A robot's cable bundle rises out of a pipe on its base axis, and must be held above it and led forward. Measure from that axis, and up from two mounting pads; left and right are as seen from in front of the robot.

- Pads: M8 threads 110 mm in front of and behind the axis, both 5 mm to the left.
- Clamps on M8 studs 8 mm long: one for the upright 36 mm bundle, on the axis at 178 mm, whose centre stands 28 mm off its mounting face. One for the 32 mm bundle leading forward, 58 mm ahead of the axis at 238 mm, standing 26 mm off; it is 50 mm across its ears, which lie above and below the bundle.
- A third M8 place for the user's own lines.
- Between the pads is a round hub, 172 mm across and 16 mm high, with the pipe's end 2 mm above it. A motor begins 53 mm to the left, and the robot's crank swings past 38 mm to the right.
- The bundle twists half a turn either way below the first clamp.
- It must be earthed through its mounting.
- 400 a year.

Both clamps want nearly the same distance from their bundle, so one flat web can carry them. Standing 24 mm to the right of the axis, it puts the upright bundle within 4 mm of it. The crank passes 11 mm from the web's far side and 6 mm from the ends of the clamps' studs, so nothing may stand out further there, the user's screw included.

I cut the web from 3 mm DC01 sheet and fold it twice, both times to the left: two feet at the bottom and a lip along the top. The lip stiffens the edge near the upper clamp, whose upper ear reaches 25 mm above the stud. On a web 266 mm tall the lip's underside would lie just there and leave the clamp no room, so the web is 269 mm tall, and the lip clears the ear by 3 mm. Two simple folds need no special tool, which suits 400 a year.

The web stands on two legs with a window between them. Their inner edges are 92 mm from the axis, 6 clear of the hub. The feet are 36 mm wide and reach 20 mm to the left, well short of the motor.

Three 9 mm holes take the clamps and the user's lines. The bracket is tumbled and powder coated, with the feet masked so that bare steel earths it.

The part in build123d (millimetres):

```python
"""Cable bracket. The base axis is x = y = 0, and the pads lie at z = 512. The robot's front is toward -x, and left is +y.
BRACKET_RIGHT and BRACKET_LEFT are the web's rear and front edges."""

from math import acos, atan2, cos, hypot, sin
from build123d import *

CLEARANCE = {4: 4.5, 5: 5.5, 6: 6.6, 8: 9, 10: 11, 12: 13.5, 16: 17.5, 20: 22}
WAYS = {"+X": (1, 0, 0), "-X": (-1, 0, 0), "+Y": (0, 1, 0), "-Y": (0, -1, 0), "+Z": (0, 0, 1), "-Z": (0, 0, -1)}


def facing(side, x=0, y=0, z=0):
    """A place on a face that looks toward that side."""
    return Location(Plane((x, y, z), x_dir=(0, 1, 0) if "X" in side else (1, 0, 0), z_dir=WAYS[side]))


def belt(circles):
    """The outline drawn anticlockwise round circles (x, y, r); a negative radius is a hollow."""
    lines = []
    for (x1, y1, r1), (x2, y2, r2) in zip(circles, circles[1:] + circles[:1]):
        a = atan2(y2 - y1, x2 - x1) - acos((r1 - r2) / hypot(x2 - x1, y2 - y1))
        lines.append((Vector(x1 + r1 * cos(a), y1 + r1 * sin(a)), Vector(x2 + r2 * cos(a), y2 + r2 * sin(a))))
    edges = []
    for (a, b), (c, _) in zip(lines, lines[1:] + lines[:1]):
        edges += [Edge.make_line(a, b), Edge.make_tangent_arc(b, (b - a).normalized(), c)]
    return Face(Wire(edges))


def oblong(x0, x1, y0, y1, r):
    return [(x1 - r, y0 + r, r), (x1 - r, y1 - r, r), (x0 + r, y1 - r, r), (x0 + r, y0 + r, r)]


SHEET = 3.04
BRACKET_FEET = [facing("+Z", x, 5, 512) for x in (-110, 110)]
BRACKET_Y, BRACKET_TOP, BRACKET_FOOT, BRACKET_LIP, BEND = -27, 781, 20, 10, 4  # the lip clears the upper clamp's ear by 3
BRACKET_BASE = BRACKET_FEET[0].position.Z
BRACKET_RIGHT, BRACKET_LEFT = [(128, 560), (102, 610)], [(-70, 660), (-128, 560)]
BRACKET_WINDOW = [(-92, 545), (-48, 620), (-48, 652), (80, 652), (80, 568), (92, 545)]
BRACKET_HOLES = [(0, 690), (-58, 750), (38, 690)]  # two clamps, and one for the user


def bracket_outline(bottom, top):
    right, left, window = BRACKET_RIGHT, BRACKET_LEFT, BRACKET_WINDOW
    return [(right[0][0], bottom), *right, (right[-1][0], top), (left[0][0], top), *left, (left[-1][0], bottom), (window[0][0], bottom), *window, (window[-1][0], bottom)]


with BuildPart() as p:
    with BuildSketch(Plane.YZ):
        add(belt(oblong(BRACKET_Y, 100, BRACKET_BASE, BRACKET_TOP, BEND + SHEET)))
        add(belt(oblong(BRACKET_Y + SHEET, 120, BRACKET_BASE + SHEET, BRACKET_TOP - SHEET, BEND)), mode=Mode.SUBTRACT)
        with Locations((BRACKET_FOOT, BRACKET_BASE), (BRACKET_LIP, BRACKET_TOP)):
            Rectangle(200, 40, align=(Align.MIN, Align.CENTER), mode=Mode.SUBTRACT)
    extrude(amount=150, both=True)
    with BuildSketch(Plane.XZ):
        Polygon(*bracket_outline(BRACKET_BASE - 5, BRACKET_TOP + 5), align=None)
        with Locations(*BRACKET_HOLES):
            Circle(CLEARANCE[8] / 2, mode=Mode.SUBTRACT)
    extrude(amount=100, both=True, mode=Mode.INTERSECT)
    with Locations(*BRACKET_FEET):
        Hole(CLEARANCE[8] / 2, 5)

result = p.part
```
